This piece closes the gear room at the back of a robot's forearm drive and carries two servo motors (60 mm square, 50 mm pilot 3 mm high, four M4 screws on a 70 mm circle), whose 24 mm pinions reach through it to wheels on the forearm axis at 66 mm centre distance. From that axis, the housing offers five M5 threads at (±47, 47), (±46, −93) and (0, −93) mm and two 4 mm dowels at (±26, −93), inside a machined field from −99.5 to 64 mm high and 128 mm wide; on the axis sit a floating 65 mm bearing ring, 6.5 mm of it inside this piece, with a 1.5 mm wave spring behind, and the 41 mm end of a fixed cable liner. Motor peaks are 1.9 N m, grease must stay in, and 300 are needed a year.

The positions of three axes matter most, so the piece is milled from 6061 plate, with the bearing seat and the dowels' hole and slot cut in one set-up.

The motors stand 28° to each side of straight down. At 66 mm radius that sets them 62 mm apart, which leaves 2 mm between their 60 mm frames. Each has a 50 mm seat with a step for an O-ring, then a 28 mm hole that passes the pinion with 2 mm to spare. Six of the eight M4 threads are blind, so grease can't follow them. The other two graze the bearing's seat by 0.4 mm, and their screws need thread locker as a seal. The face towards the housing is plain, so it goes on with a film of flange sealant.

The thickness comes from the middle: 8 mm for bearing ring and spring, plus 6 mm to grip the liner, makes 14 mm. The liner's seat is 40.92 mm for a press fit.

One dowel has a round hole, the other a slot 4.02 mm wide, so that small errors in their distance don't jam the plate. At 126 by 161.5 mm it clears the field's edge by 1 mm.

The part in build123d (millimetres):

```python
"""Gear plate. x runs forward from the motors' face (140) to the gears' face (154), and z up; the forearm's axis (J4) lies at y = 0, z = 195."""

import math
from collections import namedtuple
from build123d import *

ELBOW_OFFSET = 195
J4_AT = (0, ELBOW_OFFSET)
CENTRE = (0, 0)
LEAD_IN = 0.5
PRESS = 0.04
THIN_CORD = 1
SQUEEZE = 0.2
PITCH = {3: 0.5, 4: 0.7, 5: 0.8, 6: 1, 8: 1.25, 10: 1.5, 12: 1.75, 16: 2}  # ISO 261
CLEAR = {3: 3.4, 4: 4.5, 5: 5.5, 6: 6.6, 8: 9, 10: 11, 12: 13, 16: 18}  # ISO 273
DRILL_POINT = 0.3  # of the diameter, at 118 degrees
SLOT_FIT, SLOT_PLAY = 0.02, 0.5  # a dowel's room across its slot, and each way along it
WAYS = {"+X": (1, 0, 0), "-X": (-1, 0, 0), "+Y": (0, 1, 0), "-Y": (0, -1, 0), "+Z": (0, 0, 1), "-Z": (0, 0, -1)}
Cut = namedtuple("Cut", "kind way level points d depth more", defaults=(0, 0, 0))


def spot(way, level, point=CENTRE):
    place = list(point[:2])
    place.insert("XYZ".index(way[1]), level)
    return Vector(*place)


def seat(way, level, point=CENTRE, turn=0):
    """Where a round piece stands on a face: its z looks the face's way."""
    return Plane(spot(way, level, point), (0, 1, 0) if way[1] == "X" else (1, 0, 0), WAYS[way]).location * Rot(0, 0, turn)


def polar(radius, angle, about=CENTRE):
    return about[0] + radius * math.cos(math.radians(angle)), about[1] + radius * math.sin(math.radians(angle))


def bolt_circle(d, count, about=CENTRE):
    return [polar(d / 2, (k + 0.5) * 360 / count, about) for k in range(count)]


def rounded(corners, inset=0):
    """Start, middle and end of the arc at each corner (u, v, radius) of an anticlockwise outline."""
    arcs = []
    for before, (u, v, r), after in zip(corners[-1:] + corners, corners, corners[1:] + corners[:1]):
        a, b = (Vector(u, v) - Vector(*before[:2])).normalized(), (Vector(*after[:2]) - Vector(u, v)).normalized()
        turn = math.atan2(a.cross(b).Z, a.dot(b))
        inward = Vector(-a.Y - b.Y, a.X + b.X).normalized()
        corner = Vector(u, v) + inward * (inset / math.cos(turn / 2))
        r = max(r - inset * math.copysign(1, turn), min(r, 2)) if r else 0
        leg, rise = r * abs(math.tan(turn / 2)), math.copysign(r / math.cos(turn / 2) - r, turn)
        arcs.append([tuple(p)[:2] for p in (corner - a * leg, corner + inward * rise, corner + b * leg)])
    return arcs


def wrapped(circles, inset=0):
    """The same for an outline that runs anticlockwise from circle to circle (u, v, radius; a hollow is negative)."""
    rims = [math.atan2(b[1] - a[1], b[0] - a[0]) - math.acos((a[2] - b[2]) / math.dist(a[:2], b[:2])) for a, b in zip(circles, circles[1:] + circles[:1])]
    arcs = []
    for (u, v, r), start, end in zip(circles, rims[-1:] + rims, rims):
        sweep = (end - start) % math.copysign(math.tau, r)
        arcs.append([polar(r - inset, math.degrees(start + sweep * k / 2), (u, v)) for k in range(3)])
    return arcs


def sketch(way, level, outline, inset=0, rule=rounded):
    """The outline as a sketch on that face."""
    with BuildLine() as rim:
        if len(outline) == 1:
            add(Edge.make_circle(outline[0][2] - inset, Plane(seat(way, level, outline[0]))))
        else:
            arcs = [[spot(way, level, p) for p in arc] for arc in rule(outline, inset)]
            for arc, following in zip(arcs, arcs[1:] + arcs[:1]):
                if arc[0] != arc[2]:
                    ThreePointArc(*arc)
                if arc[2] != following[0]:
                    Line(arc[2], following[0])
    face = Face(rim.wire())
    return face if face.normal_at().dot(Vector(WAYS[way])) > 0 else -face


def chamfered(profile):
    """The corners (radius, z) of a turned profile given as (diameter, z) or (diameter, z, chamfer)."""
    points, plain = [], [Vector(p[0] / 2, p[1]) for p in profile]
    for given, before, here, after in zip(profile, plain[-1:] + plain, plain, plain[1:] + plain[:1]):
        points += [here + (other - here).normalized() * given[2] for other in (before, after)] if len(given) > 2 else [here]
    return [(p.X, p.Y) for p in points]


def half_section(profile):
    with BuildSketch(Plane.XZ) as section:
        with BuildLine():
            Polyline(*chamfered(profile), close=True)
        make_face()
    return section.sketch


def bore(way, level, points, d, depth, cored=0):
    """A fine-bored seat with a lead-in: H7 at a whole size; cored: the middle, which is open already or drilled later."""
    return Cut("bore", way, level, points, d, depth, cored)


def recess(way, level, points, d, depth, cored=0):
    return Cut("recess", way, level, points, d, depth, cored)


def gland(way, level, points, d, cord, cored=0):
    """The step round a seat of that diameter, in which the mating face squeezes an O-ring."""
    return recess(way, level, points, d + 2 * LEAD_IN + 2 * cord, (1 - SQUEEZE) * cord, cored)


def sealed(cut, cord):
    """A seat with a gland at its mouth."""
    step = gland(cut.way, cut.level, cut.points, cut.d, cord, cut.more)
    return step, cut._replace(level=cut.level - step.depth * sum(WAYS[cut.way]), depth=cut.depth - step.depth)


def drill(way, level, points, d, depth):
    return Cut("drill", way, level, points, d, depth)


def ream(way, level, points, d, depth):
    return Cut("ream", way, level, points, d, depth)


def slot(way, level, point, datum, d, depth, play=SLOT_PLAY):
    """For a dowel that only clocks the piece: it points at the datum, which is the other dowel or a pilot."""
    angle = math.degrees(math.atan2(point[1] - datum[1], point[0] - datum[0]))
    return Cut("slot", way, level, [(*polar(side * play, angle, point), (d + SLOT_FIT) / 2) for side in (-1, 1)], d + SLOT_FIT, depth)


def tap(way, level, points, size, depth, pitch=0):
    return Cut("tap", way, level, points, size, depth, pitch or PITCH[size])


def pilot_hole(cut):
    """Diameter and depth of the hole that is drilled ahead of a tap or reamer."""
    return (round(cut.d - cut.more + 0.01, 1), cut.depth + 2 * cut.more) if cut.kind == "tap" else (round(cut.d - (0.2 if cut.d < 13 else 0.5), 1), cut.depth + 1)


def hole_profile(cut):
    d, z = cut.d, -cut.depth
    if cut.kind in ("tap", "ream"):
        core, deep = pilot_hole(cut)
        return [(0, 0), (d, 0), (d, z), (core, z), (core, -deep), (0, -deep - DRILL_POINT * core)]
    if cut.kind == "bore":
        return [(0, 0), (d + 2 * LEAD_IN, 0), (d, -LEAD_IN), (d, z), (0, z)]
    if cut.kind == "countersink":
        return [(0, 0), (d, 0), (0, z)]
    return [(0, 0), (d, 0), (d, z), (0, z - DRILL_POINT * d * (cut.kind == "drill"))]


def machine(cuts, frame=Location()):
    """Takes faces, pockets, seats and holes out of the part that is being built."""
    holes = []
    for cut in cuts:
        if cut.kind in ("face", "pocket", "trim"):
            extrude(frame * sketch(cut.way, cut.level, cut.points), -cut.depth, mode=Mode.INTERSECT if cut.kind == "trim" else Mode.SUBTRACT)
        elif cut.kind == "slot":
            extrude(frame * sketch(cut.way, cut.level, cut.points, rule=wrapped), -cut.depth, mode=Mode.SUBTRACT)
        else:
            hole = Solid.revolve(half_section(hole_profile(cut)).face(), 360, Axis.Z)
            holes += [frame * seat(cut.way, cut.level, p) * hole for p in cut.points]
    if holes:
        add(holes, mode=Mode.SUBTRACT)


Gear = namedtuple("Gear", "module teeth z0 z1")


def centres(a, b):
    return a.module * (a.teeth + b.teeth) / 2


Socket = namedtuple("Socket", "plug d aside")  # sealed and screened: power with earth and brake, then the encoder
Servo = namedtuple("Servo", "frame length cap pilot pilot_h circle screw flange shaft shaft_l key keyway end_screw socket_l sockets")
SMALL = Servo(60, 96, 16, 50, 3, 70, 4, 6, 9, 30, 3, 5.9, 3, 10, (Socket("M12 power 6", 18, 6), Socket("M8 6", 11, -11)))
THIN_50 = (50, 65, 7)
WAVE_H = 1.5
DOWEL_D = 4
GEAR_PLATE_X, GEAR_PLATE_T = 154, 14
WRIST_MOTOR_X = GEAR_PLATE_X - GEAR_PLATE_T
J5_WHEEL = Gear(1, 110, 172.5, 182.5)
J5_PINION = Gear(1, 22, 30, 44)
WRIST_MOTOR_ANGLE = 28  # to each side of straight down
J5_MOTOR_AT, J6_MOTOR_AT = (polar(centres(J5_WHEEL, J5_PINION), side * WRIST_MOTOR_ANGLE - 90, J4_AT) for side in (1, -1))
GEAR_PLATE = [(-63, 96.5, 18), (63, 96.5, 18), (63, 258, 26), (-63, 258, 26)]
GEAR_PLATE_SCREWS = [(-47, 242), (47, 242), (-46, 102), (0, 102), (46, 102)]
PLATE_DOWELS = [(-26, 102), (26, 102)]
J6_REAR_X = GEAR_PLATE_X + 0.5 - THIN_50[2]
LINER_SEAT = 41
LINER_SHOULDER = J6_REAR_X - WAVE_H
WRIST_MOTOR_SCREWS = bolt_circle(SMALL.circle, 4, J5_MOTOR_AT) + bolt_circle(SMALL.circle, 4, J6_MOTOR_AT)
GEAR_PLATE_CUTS = [
    bore("+X", GEAR_PLATE_X, [J4_AT], THIN_50[1], GEAR_PLATE_X - LINER_SHOULDER),
    bore("+X", LINER_SHOULDER, [J4_AT], LINER_SEAT - 2 * PRESS, 7),
    drill("+X", GEAR_PLATE_X, GEAR_PLATE_SCREWS, CLEAR[5], GEAR_PLATE_T),
    ream("+X", GEAR_PLATE_X, PLATE_DOWELS[:1], DOWEL_D, 6.5),
    slot("+X", GEAR_PLATE_X, PLATE_DOWELS[1], PLATE_DOWELS[0], DOWEL_D, 6.5),
    *sealed(bore("-X", WRIST_MOTOR_X, [J5_MOTOR_AT, J6_MOTOR_AT], SMALL.pilot, SMALL.pilot_h + 1), THIN_CORD),
    recess("-X", WRIST_MOTOR_X + SMALL.pilot_h + 1, [J5_MOTOR_AT, J6_MOTOR_AT], 28, 10.5),
    tap("-X", WRIST_MOTOR_X, WRIST_MOTOR_SCREWS, 4, 7.5),
]
way = "+X"
start = WRIST_MOTOR_X
end = GEAR_PLATE_X
outline = GEAR_PLATE
cuts = GEAR_PLATE_CUTS

with BuildPart() as part:
    extrude(sketch(way, start, outline), abs(end - start))
    machine(cuts)

result = part.part
```
